A misting toy carries its water in its head. Datum: floor under the chest, y rearward, z up, mm.
- At least 8 ml, with water able to drain down to a wick at z = 27.
- A separate front plate closes it watertight at y = -32 and carries wick and mist disc. Its weld ridge stands 0.3 high toward the tank's edge. A spring, 5.5 across, pushes the wick forward from the tank's rear wall at y = -26.6.
- Filling spout from above at (0, -3): 10.4 outside, ending at z = 45.8, sealed by a 10 × 2 O-ring seated at z = 47.4.
- Supports: bosses at (±6, 10.5), top z = 34.5, for 2.3 screws; a rib at y = -5.5, top z = 32.3; two flat horns 16.1 apart, which point forward to y = -28.9 at z = 27.3 to 28.8.
- Room: 30 wide, above z = 31. Ahead of y = -25 it reaches down to z = 14.
- Tap water, no pressure. 100,000 a year, one mould slide at most.

Water must be stored above the hips but collected lower down, so the tank has two parts: a main body 24 mm wide from z = 32 to 47.5, and a narrow sump in front reaching z = 19. Inside, the body gives about 21.1 × 12.6 × 36.8 mm and the sump adds about 0.7 ml round the wick. Less corners, the front plate's tongue and the air left above the spout's end, about 9.9 ml can be filled.

It is an ABS moulding with 1.2 mm walls, open to the front. The core draws out there, and the front plate is welded on. The one slide comes from above and forms the neck and the screw holes.

The neck is 13.6 mm inside. Against the 10.4 mm spout that leaves 1.6 mm for a 2 mm O-ring, a squeeze of 20%. The sump fits between the horns, which centre the tank, and a flat ear behind takes the two screws.

CAD program (CadQuery, mm):

```python
"""Tank."""

import math
import cadquery as cq

DRAFT = 0.75
SIDES = (1, -1)  # left, right
LEAD_IN = 0.4  # chamfer at the mouth of a bore
FILLER_Y = -3
SPOUT_D = 10.4
TANK_FRONT, TANK_REAR, SUMP_REAR, TANK_WALL = -32, 6, -25.4, 1.2
TANK_W, TANK_Z, SUMP_W, SUMP_Z = 24, (32, 47.5), 16, 19
WELD_RIDGE = 0.3
NECK_D, NECK_BORE, NECK_FLOOR, NECK_TOP = 16, 13.6, 47.4, 51.2
TANK_SCREW = (6, 10.5)
TANK_HOLE = 2.4
TANK_EAR_Z = 34.5


def both_sides(places):
    return [(side * x, y) for side in SIDES for x, y in places]


def pins(d, root, tip, places=((0, 0),), draft=DRAFT):
    """Drafted rounds, d across at the tip: bosses, or the pins that form holes."""
    height = abs(tip - root)
    way = cq.Vector(0, 0, math.copysign(1, tip - root))
    wide = d / 2 + height * math.tan(math.radians(draft))
    if draft:
        pin = cq.Solid.makeCone(wide, d / 2, height, cq.Vector(0, 0, 0), way)
    else:
        pin = cq.Solid.makeCylinder(wide, height, cq.Vector(0, 0, 0), way)
    return cq.Workplane("XY", origin=(0, 0, root)).pushPoints(places).eachpoint(lambda loc: pin.moved(loc))


def mouths(d, z, way, places=((0, 0),), size=LEAD_IN):
    """Lead-in cones for bores of d, which run from z toward way."""
    return pins(d - 0.2, z - 0.1 * way, z + (size + 0.1) * way, places, 45)


def tank_plane(y):
    """Looks rearward; its x is the product's -x and its y is up."""
    return cq.Plane(origin=(0, y, 0), xDir=(-1, 0, 0), normal=(0, 1, 0))


def tank_outline(part, inset=0.0):
    w, under, over = (TANK_W, *TANK_Z) if part == "main" else (SUMP_W, SUMP_Z, TANK_Z[0] + 6)
    return (
        cq.Sketch()
        .push([(0, (under + over) / 2)])
        .rect(w - 2 * inset, over - under - 2 * inset)
        .reset()
        .vertices()
        .fillet(4 - inset)
        .reset()
    )


def tank_body(inset=0.0):
    main, sump = [
        cq.Workplane(tank_plane(TANK_FRONT))
        .placeSketch(tank_outline(part, inset))
        .extrude(rear - inset - TANK_FRONT, taper=DRAFT)
        for part, rear in (("main", TANK_REAR), ("sump", SUMP_REAR))
    ]
    return main.union(sump)


def tank_holes():
    """The seat of the O-ring, the way for the filling spout, and the ear's holes."""
    axis = [(0, FILLER_Y)]
    return (
        pins(NECK_BORE, NECK_TOP + 1, NECK_FLOOR, axis, 0.5)
        .union(mouths(NECK_BORE, NECK_TOP, -1, axis))
        .union(pins(SPOUT_D + 0.6, NECK_TOP, TANK_Z[1] - 3, axis))
        .union(pins(TANK_HOLE, NECK_TOP + 3, TANK_EAR_Z - 1, both_sides([TANK_SCREW]), 0))
    )


front = cq.Workplane(tank_plane(TANK_FRONT - 1)).rect(100, 200).extrude(1 + WELD_RIDGE)

ear = (
    cq.Workplane(tank_plane(TANK_REAR - 0.5))
    .center(0, TANK_EAR_Z + 0.8)
    .rect(2 * TANK_SCREW[0] + 6, 1.6)
    .extrude(TANK_SCREW[1] + 3.5 - TANK_REAR, taper=0.5)
)

tank = (
    tank_body()
    .union(pins(NECK_D, TANK_Z[1] - 1, NECK_TOP, [(0, FILLER_Y)]))
    .cut(tank_body(TANK_WALL))
    .cut(front)
    .union(ear)
    .cut(tank_holes())
)

result = tank
```
